This part joins the shaft of a quadcopter motor to the steel ring that carries its magnets, and turns at up to 29,000 rpm with 0.17 N m. Measured up from the motor's foot, the shaft offers a 5.03 mm seat from a collar at 14.3 mm to 18 mm, where a propeller hub 13 mm wide is clamped on top, and the ring, 29 mm outside and 26.6 mm inside, spans 4.8 to 13.3 mm. Inside the ring, 14 magnets 4 mm wide must be evenly spaced with their upper ends at 12.1 mm, around a fixed stator 23 mm across whose winding reaches 13.6 mm and needs cooling air. The rotor is balanced afterwards; 12,000 are wanted each year.

Run-out is what matters at this speed. I turn the bell from 7075-T6 and cut shaft bore and ring spigot in one chucking, so both share an axis. The propeller face, at the other end, is then turned square to the bore.

The bore is 5.00 mm and presses onto the 5.03 mm seat. The spigot is 26.62 mm, a light press that centres the ring, while retaining compound holds it. Its lower 2 mm are milled into 14 slots, 4.1 mm wide, which space the magnets during bonding, so no separate jig is needed.

The underside lies at 14.3 mm, 0.7 mm above the winding. From a hub 13 mm wide, matched to the propeller, the top slopes down to a thin rim, since weight far from the axis slows the motor's response. Two rings of six windows lighten it further and let air through to the winding. Their tightest corners, 1.1 mm, suit a small cutter.

CAD program (FreeCAD, mm):

```python
"""Bell top."""

import math
import FreeCAD as App
import Part
from FreeCAD import Vector

BELL_D, BELL_H, RING_Z, RING_H = 29, 18, 4.8, 8.5
RING_T = 1.2  # the iron behind the magnets, thick enough to close their flux without saturating
RING_BORE = BELL_D - 2 * RING_T
STATOR_Z = 5.6
POLES = 14
MAGNET_W = 4
MAGNET_H = 6.5
COMB_H, COMB_SLOT_W, RING_PRESS = 2, MAGNET_W + 0.1, 0.02  # the bell's spigot centres the ring; its teeth space the magnets
BEARING_W = 4
BEARING_Z = (2.5, 9.5)
POST_H = BEARING_Z[1] + BEARING_W
SHAFT_D = 5
SHOULDER_T = 0.3
COLLAR_T = 0.5
LEAD_IN = 0.3
SPIGOT_Z, SPIGOT_BORE, BELL_RIM_Z, BELL_HUB_D = STATOR_Z + MAGNET_H, 25, 15.2, 13
BELL_UNDER = POST_H + SHOULDER_T + COLLAR_T
BELL_WINDOWS = 6
BELL_INNER_WINDOW = [(7, -2.9, 1.1), (13, 0, 1.1), (7, 2.9, 1.1)]
BELL_OUTER_WINDOW = [(7.8, 0, 1.1), (11.8, -4.5, 1.1), (12.5, 0, 8), (11.8, 4.5, 1.1)]


def outline(corners):
    """A face from corners (x, y, radius), each rounded by a true arc."""
    ends = []
    for before, (x, y, radius), after in zip(corners[-1:] + corners[:-1], corners, corners[1:] + corners[:1]):
        corner = Vector(x, y, 0)
        a, b = ((Vector(p[0], p[1], 0) - corner).normalize() for p in (before, after))
        half = math.acos(max(-1, min(1, a.dot(b)))) / 2
        reach = radius / math.tan(half)
        crown = corner + (a + b).normalize() * (radius / math.sin(half) - radius)
        ends.append((corner + a * reach, crown, corner + b * reach))
    edges = []
    for (start, crown, end), following in zip(ends, ends[1:] + ends[:1]):
        edges.append(Part.Arc(start, crown, end).toShape())
        edges.append(Part.LineSegment(end, following[0]).toShape())
    return Part.Face(Part.Wire(edges))


def half_section(points):
    """The section (radius, z) of a round piece."""
    corners = [Vector(r, 0, z) for r, z in points]
    return Part.Face(Part.makePolygon(corners + corners[:1]))


BELL_SPIGOT, COMB_Z = (RING_BORE + RING_PRESS) / 2, SPIGOT_Z - COMB_H
BELL_OUTSIDE = [(BELL_HUB_D / 2, BELL_H), (BELL_D / 2 - 0.8, BELL_RIM_Z), (BELL_D / 2, BELL_RIM_Z - 0.8), (BELL_D / 2, RING_Z + RING_H)]

origin, axis = Vector(0, 0, 0), Vector(0, 0, 1)
bore = SHAFT_D / 2
bell = half_section([(bore, BELL_H), *BELL_OUTSIDE, (BELL_SPIGOT, RING_Z + RING_H), (BELL_SPIGOT, COMB_Z + LEAD_IN),
                     (BELL_SPIGOT - LEAD_IN, COMB_Z), (SPIGOT_BORE / 2, COMB_Z), (SPIGOT_BORE / 2, BELL_UNDER),
                     (bore + LEAD_IN, BELL_UNDER), (bore, BELL_UNDER + LEAD_IN)]).revolve(origin, axis, 360)

slot = Part.makeBox(4, COMB_SLOT_W, COMB_H, Vector(RING_BORE / 2 - 2, -COMB_SLOT_W / 2, COMB_Z))
bell = bell.cut([slot.rotated(origin, axis, i * 360 / POLES) for i in range(POLES)])

inner = outline(BELL_INNER_WINDOW).extrude(Vector(0, 0, BELL_H))
outer = outline(BELL_OUTER_WINDOW).extrude(Vector(0, 0, BELL_H))
windows = []
for i in range(BELL_WINDOWS):
    windows.append(inner.rotated(origin, axis, i * 360 / BELL_WINDOWS))
    windows.append(outer.rotated(origin, axis, (i + 0.5) * 360 / BELL_WINDOWS))
bell = bell.cut(windows)

result = bell.removeSplitter()
Part.show(result)
```
